- Balances a tonearm and sets the force of its stylus on the record.
- Datum: the tilt axis; distances run backward. A 7.96 mm round stub is usable from a shoulder at 19 mm to its end at 52 mm.
- The arm without the weight is nose-heavy by about 54 N mm with a 6.5 g cartridge. Each further gram adds 2.3 N mm.
- Cartridges of 5 to 10 g must track at 15 to 25 mN, 239 mm in front of the axis.
- A fixed plate lies 18 mm below the stub's axis and reaches under the weight in part of the arm's swing.
- It is moved by hand, must stay where it is set, and must not scar the stub.
- In plain view; one per arm, 200 a year.

The plate limits the radius to less than 18 mm, so the weight needs a dense metal. Stainless 303 turns and polishes well and needs no plating. At 34 mm across and 20 mm long it weighs 1.33 N and passes 1 mm above the plate when the arm is level.

With a 6.5 g cartridge at 20 mN the centre sits at (54 - 4.8) / 1.33 = 37 mm. The extremes need 33 to 44 mm. At the far one the back face overhangs the stub by 2 mm, but the lock screw, 5 mm forward of the centre, still bears on it.

One millimetre of travel changes the force by 5.6 mN, so small moves count. The 8 mm bore slides with 0.04 mm of play, and a nylon-tipped M4 screw locks it without marking the stub. A shallow V groove runs round the middle.

CAD program (CadQuery, mm):

```python
"""Counterweight. Origin at its centre, on the stub's axis; +Z points forward, toward the tilt axis."""

import cadquery as cq

WEIGHT_D = 34
WEIGHT_L = 20
WEIGHT_GROOVE = (3, 0.7)
STUB_D = 8
WEIGHT_SCREW_Z = 5

z, (wide, deep) = WEIGHT_L / 2, WEIGHT_GROOVE
weight = (
    cq.Workplane("XZ")
    .polyline([
        (STUB_D / 2, -z),
        (WEIGHT_D / 2, -z),
        (WEIGHT_D / 2, -wide / 2),
        (WEIGHT_D / 2 - deep, 0),
        (WEIGHT_D / 2, wide / 2),
        (WEIGHT_D / 2, z),
        (STUB_D / 2, z),
    ])
    .close()
    .revolve(360, (0, 0, 0), (0, 1, 0))
    .faces("<Z or >Z")
    .edges()
    .chamfer(0.3)
)
lock_screw = cq.Workplane("YZ", origin=(0, 0, WEIGHT_SCREW_Z)).circle(4 / 2).extrude(WEIGHT_D / 2)
weight = weight.cut(lock_screw)

result = weight
```
